A copper bar of evaporation pockets is pushed 101.6 mm through a vacuum chamber by this part, which also keeps the bar's water pipes in air. It spans the 299 mm between two weld necks, on the bellows' cap outside and the bar's end block inside, both of which are made to match its section; a bronze bush of 18.1 mm bore guides it, lying 176 to 196 mm from the outer end at the start of the stroke and 74 to 94 mm at the end. Two 6.35 mm pipes at 9 mm centres run inside, and the bar weighs about 6 N, its centre up to 291 mm beyond the bush until rollers are fitted under it; outside is a vacuum of 3e-11 mbar without grease, baked at 230 °C, and we make 40 a year.

Pipes and bush leave a narrow band for the section. The two pipes measure 15.35 mm across, and the bush is bored 18.1 mm. A tube of 18 mm with a 1 mm wall fits between them: it clears the pipes by 0.3 mm at each side and the bush by 0.1 mm on diameter.

It is sawn from seamless 304L, which has no seam to leak and welds to both necks. The outside is then ground, because as-drawn tube varies too much in size and roundness for a 0.1 mm fit that runs dry.

The wall is stiff enough. The bush doesn't clamp the tube, so the 94 mm back to the cap bend too. Before the rollers carry the bar, its centre sinks by 6 x 291² x (291 + 94) / (3 x 193,000 x 1,936) = 0.17 mm with the bar fully in, and the bush's play lets it sink by up to 0.05 x 385 / 94 = 0.2 mm more. Air pressure inside gives only 0.1 MPa x 8 / 1 = 0.8 MPa in the wall. The ends are plain and square, for butt welds.

The part in CadQuery (millimetres):

```python
"""Push tube."""

import cadquery as cq

HEARTH_X = 386
BLOCK_L, BLOCK_NECK = 7, 10
PUSH_D, PUSH_WALL, PUSH_END = 18, 1, HEARTH_X - BLOCK_L - BLOCK_NECK
CARRIAGE_X = 26
CARRIAGE_T = 24
CAP_X = CARRIAGE_X + CARRIAGE_T
CAP_T = 12
CAP_NECK = 8
PUSH_X = CAP_X + CAP_T + CAP_NECK
d = PUSH_D
wall = PUSH_WALL
length = PUSH_END - PUSH_X

result = cq.Workplane("XY").circle(d / 2).circle(d / 2 - wall).extrude(length)
```
